Design one blade of a two-bladed folding propeller that turns clockwise seen from above. The propeller is to be about 25 inches across and must stay within a 650 mm circle.

The blade pivots 28 mm from the shaft's axis. A metal bush, 17.08 mm outside and 11 mm high, is pressed into its root and turns on the bolt. Washers of 22 mm lie on both faces of the root, 11 mm apart. Outside the washers, a bar below and a plate above, both 22 mm wide, run from bolt to bolt. A 12 mm post stands between them on the shaft's axis. Spin alone holds the blade straight; by hand it folds back about 100 degrees.

With a full load, each blade lifts 32 N near 4,900 rpm; at 6,500 rpm it lifts 56 N. Both must be reached with a motor that gives 1.8 N m continuously and 3 N m at peak. It meets dust, sun and crop spray. We use 1,600 a year, and blades must match closely in weight.

Matching weight at 1,600 a year points to injection moulding, in PA6-GF30 for stiffness.

The pull at full speed sizes the root. The blade weighs about 47 g, centred 134 mm from the shaft: 0.047 x 0.134 x 681² = 2.9 kN. The eye is 26 mm across and 11 mm high round the 17 mm bush, so its two sides offer 2 x 4.5 x 11 = 99 mm², at 29 MPa.

The chord grows to 55 mm between 54 and 78 mm from the bolt and narrows to 9 mm at the tip, 290 mm out. The angle falls from 15 degrees at 78 mm to 6 at 263 mm, so these sections all advance some 180 to 190 mm a turn. Thickness drops from 5.6 to 1.4 mm, which keeps weight away from the tip. The edges are 1 mm thick over most of the length, so the mould fills.

A small flat behind the eye takes the gate. Thrust and torque are still to be measured.

CAD program (FreeCAD, mm):

```python
"""Clockwise blade. The origin is on the bolt's axis, halfway up the root; z points up and x to the tip, so the shaft's axis is at x = -28."""

import FreeCAD as App
import Part
from FreeCAD import Vector
from math import hypot, radians, tan

EYE_D = 26
EYE_T = 11
EYE_BUSH = 17
GATE_LAND = 0.2
BLADE_ROWS = (
    (0, 11, 0, 22, 0, 5.6, 5), (12, 12.5, 0, 25, 0, 5.6, 4.8), (20, 13.5, 2.5, 35, 12, 5.6, 2.8), (28, 15, 5.5, 47, 18, 5.3, 1.6),
    (38, 17, 7, 53, 19, 4.6, 1), (54, 18, 6.5, 55, 18, 4.3, 1), (78, 19, 5.5, 55, 15, 4, 1), (114, 18, 3.5, 52, 11.5, 3.7, 1),
    (156, 16, 1.5, 46, 9, 3.2, 1), (199, 14, 0, 39, 7.5, 2.7, 1), (236, 12, -1.5, 32, 6.5, 2.3, 1), (263, 10, -2.5, 27, 6, 2, 1),
    (278, 9, -3.1, 23, 5, 1.8, 1), (286, 7, -3.4, 17, 5, 1.6, 1), (290, 4, -3.5, 9, 5, 1.4, 1))


def blade_rows(count=48):
    """The rows at even steps, on curves that never overshoot them."""
    rows = BLADE_ROWS
    steps = [hypot(b[0] - a[0], b[3] - a[3]) for a, b in zip(rows, rows[1:])]
    rates = [[(v - u) / h for u, v in zip(a, b)] for a, b, h in zip(rows, rows[1:], steps)]
    slopes = [rates[0], *([2 * p * q / (p + q) if p * q > 0 else 0 for p, q in zip(a, b)] for a, b in zip(rates, rates[1:])), rates[-1]]
    out = []
    for i in range(count):
        s, k = i * sum(steps) / (count - 1), 0
        while k < len(steps) - 1 and s > steps[k]:
            s, k = s - steps[k], k + 1
        t, h = s / steps[k], steps[k]
        out.append([(1 + 2 * t) * (1 - t) ** 2 * a + t * (1 - t) ** 2 * h * p + t * t * (3 - 2 * t) * b + t * t * (t - 1) * h * q
                    for a, b, p, q in zip(rows[k], rows[k + 1], slopes[k], slopes[k + 1])])
    return out


def camber_line(row, u):
    """A point in the middle of a row's thickness, from the leading edge (u = 0) to the trailing edge (u = 1)."""
    x, y, z, chord, pitch = row[:5]
    camber = 0.03 * chord * min(pitch / 10, 1)
    return Vector(x, u * chord - y, z - u * chord * tan(radians(pitch)) + 4 * camber * u * (1 - u))


def aerofoil(row):
    thick, land = row[5:]
    shape = ((0, 0), (0.06, 0.5), (0.17, 0.85), (0.35, 1), (0.58, 0.82), (0.8, 0.45), (1, 0))  # share of the chord, share of the thickness
    skins = [[camber_line(row, u) + Vector(0, 0, side * (land + (thick - land) * t) / 2) for u, t in shape] for side in (1, -1)]
    curves = []
    for skin in skins:
        curve = Part.BSplineCurve()
        curve.interpolate(Points=skin, Parameters=[float(u) for u, _ in shape])
        curves.append(curve.toShape())
    return Part.Wire([curves[0], Part.makeLine(skins[0][-1], skins[1][-1]), curves[1], Part.makeLine(skins[1][0], skins[0][0])])


def make_clockwise_blade():
    r, t = EYE_D / 2, EYE_T / 2
    blade = Part.makeLoft([aerofoil(row) for row in blade_rows()], True, False, False, 8)
    lower = Part.makeCone(r - 0.1, r, t, Vector(0, 0, -t))
    upper = Part.makeCone(r, r - 0.1, t)
    blade = blade.fuse(lower.fuse(upper).removeSplitter()).removeSplitter()

    # a flat for the mould's gate
    x = GATE_LAND - r
    draft = EYE_T * tan(radians(0.6))
    outline = [(x, 0), (x + draft, -EYE_T), (-r - 1, -EYE_T), (-r - 1, EYE_T), (x + draft, EYE_T), (x, 0)]
    gate = Part.Face(Part.makePolygon([Vector(px, -r, pz) for px, pz in outline])).extrude(Vector(0, EYE_D, 0))
    blade = blade.cut(gate)

    bush = Part.makeCylinder(EYE_BUSH / 2, EYE_T + 2, Vector(0, 0, -t - 1))
    return blade.cut(bush).removeSplitter()


result = make_clockwise_blade()
Part.show(result)
```
